Where a motor's power cable leaves its plastic hood, water must stay out under a hose (IP65). Design the seal between cable and hood.

- Datum: the hood's foot, z = 0, where a flat rubber gasket closes the opening from below
- Cable: round, 6.2 mm, horizontal, axis at z = 5.2
- Opening in the hood's wall: 8.4 mm wide with a round top centred on the cable; below the axis its sides lean outwards by 2° down to z = 0, where it is open; the wall is 2 mm thick
- Behind the wall: a space 15 mm wide, 10.6 mm high and 1.7 mm deep, ending at a rib
- The seal goes in from below, already on the cable, and must not slip out along it; another part takes the pull on the cable
- About 95 °C, oil mist; quantity 10,000 a year

The opening is an arch, so a round bush would leak at its two lower corners. The neck therefore has the arch's own outline, made 0.25 mm larger all round, foot included. The hood and the gasket below squeeze it from every side.

At the cable's sides the rubber is 1.35 mm thick when free and 1.1 mm when fitted, a squeeze of about 18%. The bore matches the cable at 6.2 mm, so it slides on without a slit that could leak.

A collar 14.4 mm wide, 10.4 mm high and 1.6 mm thick sits in the space behind the wall. It is wider than the opening and cannot be pulled through, and the rib keeps it from moving inwards.

Nitrile suits oil and this temperature. The piece is compression moulded and parted at the collar's back face, so the flash line stays off the sealing neck.

CAD program (CadQuery, mm):

```python
"""Power grommet. The hood squeezes its neck round the cable, and its collar keeps it in place.

z = 0 is the hood's foot, y = 0 the middle of the hood's 23 mm length; the cable leaves toward -y.
"""

from math import radians, tan
import cadquery as cq

HOOD_L = 23
HOOD_WALL = 2
OUTLET_H = 5.2
OUTLET_W, GROMMET_SQUEEZE, GROMMET_COLLAR, GROMMET_END = 8.4, 0.25, (14.4, 10.4), -7.6
POWER_D = 6.2


def lean(height, angle):
    return height * tan(radians(angle))


def arch(y, width, more=0.0):
    """A passage's outline at y: round over the cable and open below, larger by more."""
    r = width / 2 + more
    foot = r + lean(OUTLET_H, 2)
    return (
        cq.Workplane("XZ", origin=(0, y, 0))
        .moveTo(-r, OUTLET_H)
        .lineTo(-foot, -more)
        .lineTo(foot, -more)
        .lineTo(r, OUTLET_H)
        .threePointArc((0, OUTLET_H + r), (-r, OUTLET_H))
        .close()
    )


front = lean(OUTLET_H, 2) - HOOD_L / 2
neck = arch(front, OUTLET_W, GROMMET_SQUEEZE).extrude(front - GROMMET_END)
collar = (
    cq.Workplane("XZ", origin=(0, GROMMET_END, 0))
    .center(0, GROMMET_COLLAR[1] / 2 - GROMMET_SQUEEZE)
    .rect(*GROMMET_COLLAR)
    .extrude(GROMMET_END - front - HOOD_WALL - 0.1)
    .edges("|Y")
    .fillet(1.5)
)
grommet = (
    neck.union(collar)
    .faces("<Y")
    .workplane(origin=(0, front, OUTLET_H))
    .hole(POWER_D)
)

result = grommet
```
